Lid for a track gearbox. Places are (x along, h above floor); s runs outward from the machine's centre plane.

- Case rim: s 52, h 11.5 to 34.5 from x 11.5, ending in a 16 mm radius about the output shaft. Pilots for 2.2 mm screws: (14.6, 23), (52.5, 14.8), (52.5, 31.2), (81.5, 11.8).
- Motor to hold down: x 22.5 to 47.5, axis h 23, s 50.1; 20.1 mm across, outer flat at s 57.65. Its 6.2 mm pinion reaches x 58.5.
- 2 mm pins to support: (64, 23) to s 57; (75.5, 23) to s 53; (85.2, 29.2) to s 53.6.
- First gear, 17.5 mm across, thrusts outward: back at s 54.85, play 0.05. Second ends at s 49.1, play 0.2.
- Output shaft: 3 mm, (100.5, 24.5), 60 rpm, 21 N sideways at s 65.
- Outside: sprocket rim from s 55, hub from s 59; road wheels, 18 mm across, beside the motor at (22.6, 11.5) from s 59.6 and beside the first gear at (60.9, 11.5) from s 57.7.
- 50,000 yearly.

Motor and first gear stand prouder than the rest, so a flat lid would have to clear them everywhere. This one is a 1.8 mm plate with 1.3 mm hoods over only those two and the motor's pinion. It is injection moulded in ABS. The motor's hood meets the outer flat and holds the motor in its cradle; its outside ends at s 58.95, clear of the road wheel beside it. The first gear's hood ends at s 56.8, short of the other road wheel; the pin's boss on it reaches s 58.15 and passes 0.8 mm above that wheel's tread.

Blind 2.04 mm seats take the pins. Bosses stop the first gear at s 54.9 and the second at 49.3. The third pin's seat nearly pierces the plate, so a 0.65 mm cone covers it and stays below the sprocket's rim.

The output bore is narrowest, 3.15 mm, near the plate's inner face and widens toward the boss's tip at s 58.5. The nearest screw is 23 mm away. A bore tight at the tip would let the tilting shaft lever the lid's nose off the case.

The model, in build123d:

```python
"""Right lid."""

import functools
import math
from build123d import *

DRAFT, PIN_DRAFT = 0.8, 0.6  # walls and bosses; ribs and core pins
LEAN, PIN_LEAN = (math.tan(math.radians(a)) for a in (DRAFT, PIN_DRAFT))
WALL = 1.8
CASE_WALL = 1.3
LEAD_IN = 0.3
SMALL_CLEAR = 2.4
GATE_ROOM = 0.6
SPROCKET = (100.5, 24.5)
FRAME_TOP = 40
MOTOR_D = 20.1
MOTOR_FLATS = 15.1
MOTOR_L = 25
MODULE = 0.5
PIN_SEAT = 2.04
RUNNING = 0.15
AXLE_D = 3
END_PLAY = 0.2
AXLE_BORE = AXLE_D + RUNNING


def polar(r, angle, about=(0, 0)):
    return about[0] + r * math.cos(math.radians(angle)), about[1] + r * math.sin(math.radians(angle))


def centres(teeth, other, module=MODULE):
    return module * (teeth + other) / 2


PINION_TEETH = 11
STEP_TEETH = 35
FINAL_TEETH = 53
DRIVE_Z, DRIVE_HALF, DRIVE_REAR, NOSE_X, NOSE_R = 23, 11.5, 11.5, 76.9, 16
CASE_RIM = 52
LID_OUT = 53.8
LID_BOSS_OUT = 58.5
STEP_CENTRES = centres(PINION_TEETH, STEP_TEETH)
THIRD = polar(centres(PINION_TEETH, FINAL_TEETH), 163, SPROCKET)
SECOND = (THIRD[0] - math.sqrt(STEP_CENTRES**2 - (THIRD[1] - DRIVE_Z) ** 2), DRIVE_Z)
CROWN = (SECOND[0] - STEP_CENTRES, DRIVE_Z)
STEP_L = 6.2
SECOND_OUT = 42.9
DRIVE_MOTOR_X = 47.5
DRIVE_MOTOR_OUT = 50.1
CROWN_R = (7.4, 8.6)
CROWN_ROOT = 3.25
CROWN_T = 1.5
CROWN_TOP, CROWN_PLAY = DRIVE_MOTOR_OUT + CROWN_ROOT + CROWN_T, 0.05  # the teeth push it against a boss in the lid; the rest of its end play is on the case's side
DRIVE_SCREWS = [(14.6, DRIVE_Z), (52.5, DRIVE_Z - 8.2), (52.5, DRIVE_Z + 8.2), (81.5, 11.8)]
DRIVE_PINS = ((CROWN, 41, 16), (SECOND, 41, 12), (THIRD, 37.6, 16))  # place, inner end, length
PIN_CAP_D, PIN_CAP_H = 4, 0.65  # a cone on the lid over the third pin's seat, clear of the sprocket's rim
CUT = Mode.SUBTRACT


def discs(d, *places):
    with BuildSketch() as sketch:
        with Locations(*(places or [(0, 0)])):
            Circle(d / 2)
    return sketch.sketch


def panes(size, *places):
    with BuildSketch() as sketch:
        with Locations(*places):
            Rectangle(*size)
    return sketch.sketch


def drawn(sketch, z0, z1, draft=DRAFT):
    """The sketch from z0 to z1, narrowing on its way by the draft."""
    solids = []
    for face in sketch.faces():
        if draft:
            far = face.outer_wire().offset_2d(-abs(z1 - z0) * math.tan(math.radians(draft)), kind=Kind.INTERSECTION)
            solids.append(Solid.make_loft([Pos(0, 0, z0) * face.outer_wire(), Pos(0, 0, z1) * far], ruled=True))
        else:
            solids.append(Solid.extrude(Pos(0, 0, z0) * face, (0, 0, z1 - z0)))
    return solids


def turned(*profile, at=(0, 0)):
    """A profile of (radius, z) revolved about Z."""
    return Pos(*at) * Solid.revolve(Face(Wire.make_polygon([(r, 0, z) for r, z in profile])), 360, Axis.Z)


def boss(at, d, root, tip):
    """A round boss, d across at its tip."""
    return turned((0, root), (d / 2 + LEAN * abs(tip - root), root), (d / 2, tip), (0, tip), at=at)


def hole(at, d, mouth, end, lean=PIN_LEAN, lead=LEAD_IN):
    """A cored hole, d across at its end, with a lead-in at its mouth."""
    r, way = d / 2, math.copysign(1, end - mouth)
    wide = r + lean * abs(end - mouth)
    return turned((0, mouth), (wide + lead, mouth), (wide, mouth + way * lead), (r, end), (0, end), at=at)


def drive_plan(inset=0.0):
    low, high, nose, r = DRIVE_Z - DRIVE_HALF + inset, DRIVE_Z + DRIVE_HALF - inset, NOSE_X + inset, NOSE_R - inset
    shoulder = FRAME_TOP - WALL - inset
    x, z = SPROCKET
    with BuildSketch() as sketch:
        with BuildLine():
            Polyline((x, z + r), (nose, z + r), (nose, shoulder), (73 + inset / 3, shoulder), (68 + inset / 3, high), (DRIVE_REAR + inset, high),
                     (DRIVE_REAR + inset, low), (nose, low), (nose, z - r), (x, z - r))
            ThreePointArc((x, z - r), (x + r, z), (x, z + r))
        make_face()
    return sketch.sketch


def lid_hoods(wall=0.0):
    """The rooms over the motor, its pinion and the crown gear, or with wall their outsides."""
    foot, tail = CASE_RIM + bool(wall), DRIVE_MOTOR_X - MOTOR_L
    over = DRIVE_MOTOR_OUT + MOTOR_FLATS / 2 + wall
    rear, front = tail - 3.7 - wall, DRIVE_MOTOR_X + 0.7 + wall
    motor = panes((front - rear, MOTOR_D + 0.1 + 1.8 * wall), ((front + rear) / 2, DRIVE_Z))
    tunnel = panes((12, 7.4 + 2 * wall), (DRIVE_MOTOR_X + 4, DRIVE_Z))
    return drawn(motor, foot, over, 4) + drawn(tunnel, foot, LID_OUT + wall, 0) + [boss(CROWN, 2 * (CROWN_R[1] + 0.5 + wall), foot, CROWN_TOP + CROWN_PLAY + GATE_ROOM + wall)]


def lid_bearing():
    """The axle's bore is narrowest in the lid's plate, so that the track's tension doesn't lever the lid's nose off the case"""
    r, neck = AXLE_BORE / 2, CASE_RIM + LEAD_IN
    return turned((0, CASE_RIM), (r + LEAD_IN, CASE_RIM), (r, neck), (r + LEAN * (LID_BOSS_OUT - neck), LID_BOSS_OUT), (0, LID_BOSS_OUT), at=SPROCKET)


@functools.cache
def make_right_lid():
    with BuildPart() as lid:
        add(drawn(drive_plan(), CASE_RIM, LID_OUT, 0))
        add(lid_hoods(CASE_WALL))
        add([boss(CROWN, 4.2, CROWN_TOP + 1, CROWN_TOP + 3.3), boss(SPROCKET, 6, LID_OUT, LID_BOSS_OUT)])
        add(turned((0, LID_OUT), (PIN_CAP_D / 2, LID_OUT), (PIN_CAP_D / 2 - PIN_CAP_H, LID_OUT + PIN_CAP_H), (0, LID_OUT + PIN_CAP_H), at=THIRD))
        add(lid_hoods(), mode=CUT)
        add([boss(SECOND, 3.8, CASE_RIM, SECOND_OUT + STEP_L + END_PLAY), boss(CROWN, 4.4, CROWN_TOP + 1, CROWN_TOP + CROWN_PLAY)])
        add([hole(at, PIN_SEAT, mouth, end + long + 0.05) for (at, end, long), mouth in zip(DRIVE_PINS, (CROWN_TOP + CROWN_PLAY, SECOND_OUT + STEP_L + END_PLAY, CASE_RIM))]
            + [lid_bearing()] + drawn(discs(SMALL_CLEAR, *DRIVE_SCREWS), CASE_RIM, LID_OUT, 0), mode=CUT)
    return lid.part


result = make_right_lid()
```
